Inside a robot's forearm, two concentric shafts carry drive to the wrist. Design the outer one. Positions run from its rear end.

- Length 589 mm, through a way 46 mm wide at its narrowest.
- A 23 mm shaft turns inside it. Seals of 28 mm outside diameter and 4 mm width sit in both ends.
- A gear hub with a 35 mm bore grips it from 0 to 40 mm, and another from 569 to 589 mm.
- Ball bearings of 35 mm bore sit at 43 to 53 mm and 556 to 566 mm, each against a shoulder on its inner side.
- Lip seals for a 38 mm shaft run at 56 to 63 mm and 545.5 to 552.5 mm.
- Torque 28 Nm, peak 55 Nm, reversing, at up to 350 rpm.
- Gear oil at both ends; 1,500 a year.

The shaft must be hollow, stiff in twist, and hard where seals rub. Drawn 42CrMo4 tube, turned and ground at its ends, gives all three.

The middle is 40 mm outside, which leaves 3 mm all round in the 46 mm way. The 26 mm bore clears the inner shaft by 1.5 mm. At 28 Nm the 475 mm middle length twists by only about 0.0008 rad. Both ends are bored to 28 mm for the inner seals.

The bearing and gear seats are ground to 35.011 mm: the bearings are a light press, and the gears are shrunk on. The step up to 38 mm forms each bearing's shoulder and also the seal track. Each track is 14 mm long, so the 7 mm seals run at least 3 mm from its ends. The tracks are induction-hardened and ground.

Keyseats 4 mm wide secure the gears and stop short of the bearing seats. At the 35 mm section, 55 Nm gives about 9 MPa before the keyseat's notch effect.

The model, in FreeCAD:

```python
"""Outer shaft."""

import FreeCAD as App
import Part
from FreeCAD import Vector

LEAD_IN = 0.5
PRESS = 0.02
LIGHT_PRESS = 0.011
TUBE_35 = 35 + LIGHT_PRESS  # the outer shaft's seats, for thin rings
KEYSEAT = {4: 2.5, 5: 3, 6: 3.5, 8: 4, 10: 5}  # DIN 6885: depth in the shaft


def revolved(points):
    """A section (radius, height) turned about z."""
    section = Part.makePolygon([Vector(r, 0, z) for r, z in points + points[:1]])
    return Part.Face(section).revolve(Vector(0, 0, 0), Vector(0, 0, 1), 360)


def steps(*lands, start=0):
    """A stepped contour from lands (diameter, length)."""
    points = []
    for d, length in lands:
        points += [(d, start), (d, start + length)]
        start += length
    return points


def contour(points, side):
    """An outside (side 1) or inside (side -1) contour as (radius, height), with a lead-in on each square edge."""
    line = [(d / 2, z) for d, z in points]
    ends = [(line[0][0] - 9 * side, line[0][1]), *line, (line[-1][0] - 9 * side, line[-1][1])]
    out = []
    for (r0, z0), (r, z), (r1, z1) in zip(ends, ends[1:], ends[2:]):
        if z0 == z and r1 == r and (r - r0) * side > LEAD_IN:
            out += [(r - side * LEAD_IN, z), (r, z + LEAD_IN)]
        elif z1 == z and r0 == r and (r - r1) * side > LEAD_IN:
            out += [(r, z - LEAD_IN), (r - side * LEAD_IN, z)]
        else:
            out.append((r, z))
    return out


def keyseat(d, middle, width, length):
    floor = d / 2 - KEYSEAT[width]
    r = (width - PRESS) / 2  # P9
    low, high = middle - (length - width) / 2, middle + (length - width) / 2
    a, b = Vector(floor, r, low), Vector(floor, r, high)
    c, e = Vector(floor, -r, high), Vector(floor, -r, low)
    outline = Part.Wire([
        Part.LineSegment(a, b).toShape(),
        Part.Arc(b, Vector(floor, 0, high + r), c).toShape(),
        Part.LineSegment(c, e).toShape(),
        Part.Arc(e, Vector(floor, 0, low - r), a).toShape(),
    ])
    return Part.Face(outline).extrude(Vector(KEYSEAT[width] + 0.5, 0, 0))


SEAL_TRACK = 14
outside = steps((TUBE_35, 53), (38, SEAL_TRACK), (40, 475), (38, SEAL_TRACK), (TUBE_35, 33))
inside = steps((28, 7), (26, 576), (28, 6))

part = revolved(contour(outside, 1) + contour(inside, -1)[::-1])
for cut in [keyseat(35, 24, 4, 25), keyseat(35, 575, 4, 12)]:
    part = part.cut(cut)

result = part
Part.show(result)
```
